This part carries the piston seal of a hand-held pipette filler and is moved 76 mm by a thumbwheel. Distances run from the tip of its head.
- Cylinder: bore 14.4 to 14.6 mm, mouth flared to 16.4 mm and at 108.7 mm when the plunger is home; it must stop there.
- Seal: a rubber cap stretched over the head, with a pocket 11.8 mm across and 1.2 mm deep, then a 10.25 mm bore over 3.6 mm.
- Pinion: 12 teeth, module 1.25, 25°, shift 0.2, axis 10.7 mm off the bore's axis. It meshes at 92.2 mm when home and 16.2 mm at full stroke.
- Beside the pinion are two rims, 19 mm across, 2.2 mm thick, 3.4 mm apart. They may serve as the upper stop.
- Tooth load 25 N along the axis; a thumb also pushes the top.
- Steam at 121 °C; light; 100,000 a year.

A solid 14 mm rod would be heavy and sink as it cools, so the stem is a cross of 2 mm ribs in injection-moulded polypropylene. The mould parts through the rack, and the teeth lie along the pull.

The rack is 3 mm wide, which leaves 0.2 mm to each rim, so the rims keep the plunger from turning. At 25° the teeth push it away from the wheel with 25 × tan 25° = 12 N. A shoe 6 mm wide at the back takes that to the bore.

The head is a spool. Its 11.8 mm front flange holds the seal on a 10.5 mm waist, and a 14.2 mm flange behind guides it. A 7 mm hollow from the front keeps the head from being a thick lump.

Behind the head stands a pad hollowed to a 9.5 mm radius, which lands on both rims at full stroke. At the other end a 22 mm disc meets the cylinder's mouth and gives the thumb a face to push.

CAD program (FreeCAD, mm):

```python
"""Plunger."""

import FreeCAD as App
import Part
from FreeCAD import Vector
from math import pi, radians, tan

draft_deg = 1
slope = tan(radians(draft_deg))
face_slope = tan(radians(3))  # draft of the plunger's round faces
barrel_len = 132.5
stroke = 76
mouth_bore = 16.4
vent_y = 24
wheel_x, wheel_y, wheel_d = -10.7, 116, 19
rim_t = 2.2
rim_gap = 3.4
module, teeth, pressure_deg, shift, backlash, root_fillet = 1.25, 12, 25, 0.2, 0.15, 0.4
pitch_r, tooth_pitch = module * teeth / 2, pi * module
disc_d, disc_t = 22, 1.6
guide_d, rib_t, rib_x, rack_t, shoe_w, shoe_t = 14.2, 2, 0.4, 3, 6, 1.6
spool_d, spool_len, tip_d, tip_t, guide_t, hollow_d = 10.5, 3.6, 11.8, 1.2, 1.8, 7
pad_w, pad_h = 2.8, 2.3
head_len = tip_t + spool_len + guide_t
plunger_y = vent_y + 1 - tip_t  # the head's tip when home; like barrel_len, vent_y and wheel_y it runs from the cylinder's far end
stem_end = barrel_len - plunger_y

pitch_x = wheel_x + pitch_r + shift * module
root, crest = pitch_x + 1.25 * module, pitch_x - module
half = lambda x: tooth_pitch / 4 - backlash / 2 + (x - pitch_x) * tan(radians(pressure_deg))
mesh_y = wheel_y - plunger_y


def polygon_face(points):
    return Part.Face(Part.makePolygon(points + points[:1]))


# Spool-shaped head
head = polygon_face([Vector(x, y, 0) for x, y in [
    (0, head_len - guide_t), (hollow_d / 2 - 0.2, head_len - guide_t), (hollow_d / 2, 0), (tip_d / 2 - 0.5, 0), (tip_d / 2, 0.6), (tip_d / 2, tip_t),
    (spool_d / 2, tip_t + 0.03), (spool_d / 2, head_len - guide_t - 0.03), (guide_d / 2, head_len - guide_t + 0.1), (guide_d / 2, head_len),
    (0, head_len + face_slope * guide_d / 2)]])
head = head.revolve(Vector(0, 0, 0), Vector(0, 1, 0), 360)

# Cross-ribbed stem, with a shoe that takes the teeth's thrust to the bore
reach = guide_d / 2
tip = rib_t / 2 - slope * reach
stem_len = stem_end - head_len
rib = polygon_face([Vector(rib_x + x, head_len, z) for x, z in [
    (rib_t / 2, 0), (tip, reach), (-tip, reach), (-rib_t / 2, 0), (-tip, -reach), (tip, -reach)]])
rib = rib.extrude(Vector(0, stem_len, 0))
web = Part.makeBox(reach - root, stem_len, rib_t, Vector(root, head_len, -rib_t / 2))
cross = rib.fuse(web).removeSplitter()
corners = [e for e in cross.Edges
           if e.BoundBox.YLength > stem_len - 0.01
           and abs(e.CenterOfMass.x - rib_x - rib_t / 2) < 0.1
           and abs(abs(e.CenterOfMass.z) - rib_t / 2) < 0.01]
cross = cross.makeFillet(0.5, corners)
shoe = Part.makeBox(shoe_t, stem_len, shoe_w, Vector(reach - shoe_t, head_len, -shoe_w / 2))
stem = cross.fuse(shoe).common(
    Part.makeCylinder(reach - 0.05, stem_len, Vector(0, stem_end, 0), Vector(0, -1, 0)))

# Hollowed pad on which both rims of the wheel land at full stroke
pad_len = rim_gap + 2 * rim_t
pad = Part.makeBox(pad_w, pad_h, pad_len, Vector(-reach, head_len, -pad_len / 2))
pad = pad.common(Part.makeCylinder(reach - 0.05, pad_h, Vector(0, head_len, 0), Vector(0, 1, 0)))
pad = pad.cut(Part.makeCylinder(wheel_d / 2, guide_d, Vector(wheel_x, mesh_y - stroke, -guide_d / 2)))

# Rack
rack_end = mesh_y + 3 * tooth_pitch
outline = [(0, head_len), (root, head_len)]
for k in range(-int(stroke / tooth_pitch) - 2, 3):
    y = mesh_y + (k + 0.5) * tooth_pitch
    outline += [(root, y - half(root)), (crest, y - half(crest)), (crest, y + half(crest)), (root, y + half(root))]
outline += [(root, rack_end), (0, rack_end)]
rack = polygon_face([Vector(x, y, -rack_t / 2) for x, y in outline]).extrude(Vector(0, 0, rack_t))
tooth_roots = [e for e in rack.Edges
               if e.BoundBox.ZLength > rack_t - 0.01
               and abs(e.CenterOfMass.x - root) < 0.01
               and head_len + 0.1 < e.CenterOfMass.y < rack_end - 0.1]
rack = rack.makeFillet(root_fillet, tooth_roots)

# Top disc
disc = polygon_face([Vector(x, y, 0) for x, y in [
    (0, stem_end - face_slope * mouth_bore / 2), (disc_d / 2, stem_end + face_slope * (disc_d - mouth_bore) / 2),
    (disc_d / 2, stem_end + disc_t), (0, stem_end + disc_t + face_slope * disc_d / 2)]])
disc = disc.revolve(Vector(0, 0, 0), Vector(0, 1, 0), 360)
disc = disc.makeFillet(0.4, [e for e in disc.Edges if e.BoundBox.XLength > disc_d - 0.1])

result = head.multiFuse([stem, pad, rack, disc]).removeSplitter()
Part.show(result)
```
